A toy puppy licks: its tongue slides in and out of the mouth as the head nods. Distances run along the slide from a point in the mouth, about 3.5 mm behind the face of the fur, inward positive, with the tongue fully out.

- It is carried by a polypropylene blade, 15 mm wide and 1 mm thick, from -4 mm inward. The blade has four 2.4 mm holes, 3.75 mm to each side, at -0.5 and 4.5 mm. The carrier widens at 11 mm.
- Travel: at most 12 mm.
- Mouth slot: 20 mm wide, from 1.8 mm above the slide's line to 1.8 mm below it, and to 3.3 mm below everywhere outward of 4 mm.
- No gap round it may admit a 5 mm finger.
- Some of it must still show when drawn in.
- It must feel soft and look like a tongue.
- A child may pull it with 90 N.
- 200,000 a year.

Softness and a 90 N pull point to a thermoplastic elastomer moulded directly round the blade. It bonds to the polypropylene and also runs through the four holes. Even with no bond, those plugs shear over 8 × 4.5 = 36 mm², or 2.5 MPa.

The section is 19.4 × 3 mm, which nearly fills the slot: 0.3 mm at the top and sides, and 1.8 mm under the outer lip. Just ahead of the blade, 90 N over 58 mm² is 1.6 MPa.

It reaches 17.5 mm out from the zero point, and at least 5.5 mm when it is drawn in. The fur hides about 3.5 mm of that, so about 2 mm still shows. The outer part curls down on a 30 mm radius and thins to about 2.3 mm, and the deeper outer lip leaves room for that curl as it comes back. The tip is rounded, with 0.8 mm on its upper edge. Low pebbles, about 0.2 mm high, give the top its grain without filling the gap.

The model, in CadQuery:

```python
"""Tongue."""

import math
import cadquery as cq

TONGUE_W, TONGUE_T, TONGUE_TIP, TONGUE_CURL = 19.4, 3, 17.5, 30  # its tip lies that far out from the zero point, and curls down on that radius
TIP_T = 2  # it thins toward this, which it would reach a little beyond the tip


def polar(start, length, angle):
    return start[0] + length * math.cos(math.radians(angle)), start[1] + length * math.sin(math.radians(angle))


TONGUE_ROOT = 11
BLADE_W, BLADE_T, BLADE_TIP, BLADE_HOLE = 15, 1, -4, 2.4  # the tongue is moulded round the slider's blade and through its holes
SIDE = "YZ"


def bead(radius, low):
    """The cap of a ball that lies above low."""
    return cq.Solid.makeSphere(radius, angleDegrees1=math.degrees(math.asin(low / radius)), angleDegrees2=90)


def tongue_side():
    """The tongue from the side: (along its way, up)."""
    bend, half = -TONGUE_TIP / 3, TONGUE_T / 2
    tip = 90 + math.degrees((TONGUE_TIP + bend) / TONGUE_CURL) + 6
    centre = (bend, -TONGUE_CURL)
    under = polar(centre, TONGUE_CURL + half - TIP_T, tip)
    return (
        cq.Workplane(SIDE)
        .moveTo(TONGUE_ROOT + 1, -half)
        .lineTo(bend, -half)
        .tangentArcPoint(under, relative=False)
        .lineTo(*polar(centre, TONGUE_CURL + half, tip))
        .threePointArc(polar(centre, TONGUE_CURL + half, (90 + tip) / 2), (bend, half))
        .lineTo(TONGUE_ROOT + 1, half)
        .close()
    )


def blade():
    """The slider's tip, inside the tongue."""
    holes = (
        cq.Workplane(origin=(0, BLADE_TIP + 6, 0))
        .rarray(BLADE_W / 2, 5, 2, 2)
        .circle(BLADE_HOLE / 2)
        .extrude(TONGUE_T / 2, both=True)
    )
    return (
        cq.Workplane(origin=(0, BLADE_TIP, 0))
        .box(BLADE_W, TONGUE_ROOT + 1 - BLADE_TIP, BLADE_T, centered=(True, False, True))
        .edges("|Z and <Y")
        .fillet(4)
        .cut(holes)
    )


r, bend = TONGUE_W / 2, -TONGUE_TIP / 3
plan = (
    cq.Workplane(origin=(0, -TONGUE_TIP, -10))
    .box(TONGUE_W, TONGUE_TIP + TONGUE_ROOT, 15, centered=(True, False, False))
    .edges("|Z and <Y")
    .fillet(r - 0.1)
)
tongue = (
    tongue_side()
    .extrude(r + 1, both=True)
    .intersect(plan)
    .faces("%CYLINDER")
    .faces(">Z")
    .edges()
    .filter(lambda edge: edge.BoundingBox().ymin < bend - 1)
    .fillet(0.8)
    .cut(blade())  # 90 N is 1.6 MPa in the full section
)

grain = [((column + row % 2 / 2) * 2.4, 2 - row * 2.1) for row in range(10) for column in range(-4, 4)]
grain = [(x, y) for x, y in grain if math.hypot(x, min(y + TONGUE_TIP - r, 0)) < r - 1.2]
places = [
    cq.Location(
        cq.Vector(x, y, math.sqrt((TONGUE_CURL + TONGUE_T / 2 - 1.77) ** 2 - min(y - bend, 0) ** 2) - TONGUE_CURL),
        cq.Vector(1, 0, 0),
        math.degrees(math.asin(max(bend - y, 0) / TONGUE_CURL)),
    )
    for x, y in grain
]
pebble = bead(2, 1.5)
tongue = tongue.union(cq.Workplane().pushPoints(places).eachpoint(lambda place: pebble.moved(place)))  # pebbled grain

result = tongue
```
